A three-point robot rests at the rear on a bought ball caster. The caster is shorter than the gap under the deck, and this part fills the difference.

Heights are from the floor:
- Deck underside: 46.6 mm. The deck is 1.6 mm thick, with one 4.3 mm hole for an M4 screw from above, which reaches 8.6 mm below the deck.
- Caster's top face: 23 mm. It is 23 mm across, with a central M4 stud 8 mm long.
- A knock of 30 N can strike the caster horizontally, 9.5 mm up, when the robot backs into a step.
- The part should stay within the caster's outline.
- Use is indoors. One robot is built a year, with one such part.

The two faces set the length: 46.6 − 23 = 23.6 mm. A plain cylinder turned from acetal rod needs no tooling, gives square faces and takes clean threads.

The diameter follows from the knock. It acts 37.1 mm below the deck, a moment of 30 × 37.1 = 1,113 Nmm, and tries to rock the post on its upper rim. With 16 mm rod and 0.5 mm edge breaks the contact radius is 7.5 mm, so the screw is pulled with 148 N. Rod of 8 mm would leave 3.5 mm and more than double that pull.

One 3.3 mm drilling runs right through. It is tapped M4 for 10 mm from each end, deeper than the 8.6 mm screw and the 8 mm stud, so neither bottoms before the faces close. A small countersink at each end starts the thread.

CAD program (OpenSCAD, mm):

```openscad
// Caster post. Drilled through, and countersunk and tapped M4 at both ends.
//
// z = 0 is its upper face, against the deck's underside, 46.6 above the floor; the post hangs below it.

$fn = 96;
eps = 0.01;

WHEEL_D = 68;
AXLE_Z = WHEEL_D / 2;
SERVO_W = 19.8;
CRADLE_PLATE = 2.4;
CRADLE_PLAY = 0.3;
SERVO_ROOM = SERVO_W + 2 * CRADLE_PLAY;
CRADLE_H = CRADLE_PLATE + SERVO_ROOM;
DECK_Z = AXLE_Z + CRADLE_H - SERVO_ROOM / 2;
CASTER_H = 23;
POST_D = 16;
POST_L = DECK_Z - CASTER_H;
TAP_D = 4;
TAP_DEPTH = 10;
TAP_DRILL = 3.3;
EDGE_BREAK = 0.5;
SINK = 0.3;

module blank() {
    hull() {
        translate([0, 0, -POST_L])
            cylinder(h = POST_L, d = POST_D - 2 * EDGE_BREAK);
        translate([0, 0, -POST_L + EDGE_BREAK])
            cylinder(h = POST_L - 2 * EDGE_BREAK, d = POST_D);
    }
}

// Tapped hole down from z = 0, with a 90 degree countersink
module tapped_hole() {
    r = TAP_D / 2;
    rotate_extrude()
        polygon([
            [0, -TAP_DEPTH],
            [r, -TAP_DEPTH],
            [r, -SINK],
            [r + SINK + eps, eps],
            [0, eps]
        ]);
}

module post() {
    difference() {
        blank();
        translate([0, 0, -POST_L - eps])
            cylinder(h = POST_L + 2 * eps, d = TAP_DRILL);
        tapped_hole();
        translate([0, 0, -POST_L])
            rotate([180, 0, 0])
                tapped_hole();
    }
}

post();
```
